- A decoy duck's eye, which should catch the light like a wet one.
- Mates with the hollow head only: a 4 mm round hole through a 2.8 mm wall, square to a flat on the skin about 8.5 mm across.
- Datum: the hole's centre on that flat.
- Goes in from outside by thumb pressure; the inside can't be reached.
- Must stay in through rain, frost and knocks in a bag.
- 40,000 a year, two for each duck.

Glossy TPE, moulded in a polished cavity, gives the shine without paint, and is soft enough to be its own fastener.

The visible part is a dome 6.5 mm across and 1.8 mm high, with a 0.4 mm upright edge. It covers the 4 mm hole by 1.25 mm all round and stays inside the flat.

Behind it a 4 mm peg fills the hole. At 2.9 mm deep, 0.1 mm past the wall, it steps out to a barb 4.9 mm across. The nose narrows to 3.1 mm so that it starts easily, and the barb squeezes through and springs out.

The eye is round about its axis, so it can't be fitted the wrong way, and the same piece serves both sides.

The model, in CadQuery:

```python
"""Eye."""

import cadquery as cq

WALL = 2.8  # blown wall, kept even by the parison's wall programme
EYE_D, EYE_H = 6.5, 1.8
EYE_PEG, EYE_BARB, EYE_NOSE = 4, 0.45, 2.5

r, grip = EYE_PEG / 2, WALL + 0.1
rise = EYE_H - 0.4
dome_r = ((EYE_D / 2) ** 2 + rise**2) / (2 * rise)  # dome centred on the axis

result = (
    cq.Workplane("XZ")
    .moveTo(0, EYE_H)
    .radiusArc((EYE_D / 2, 0.4), dome_r)
    .lineTo(EYE_D / 2, 0)
    .lineTo(r, 0)
    .lineTo(r, -grip)
    .lineTo(r + EYE_BARB, -grip)
    .lineTo(r + EYE_BARB, -grip - 0.3)
    .lineTo(r - EYE_BARB, -grip - EYE_NOSE)
    .lineTo(0, -grip - EYE_NOSE)
    .close()
    .revolve(360, (0, 0, 0), (0, 1, 0))
)
```
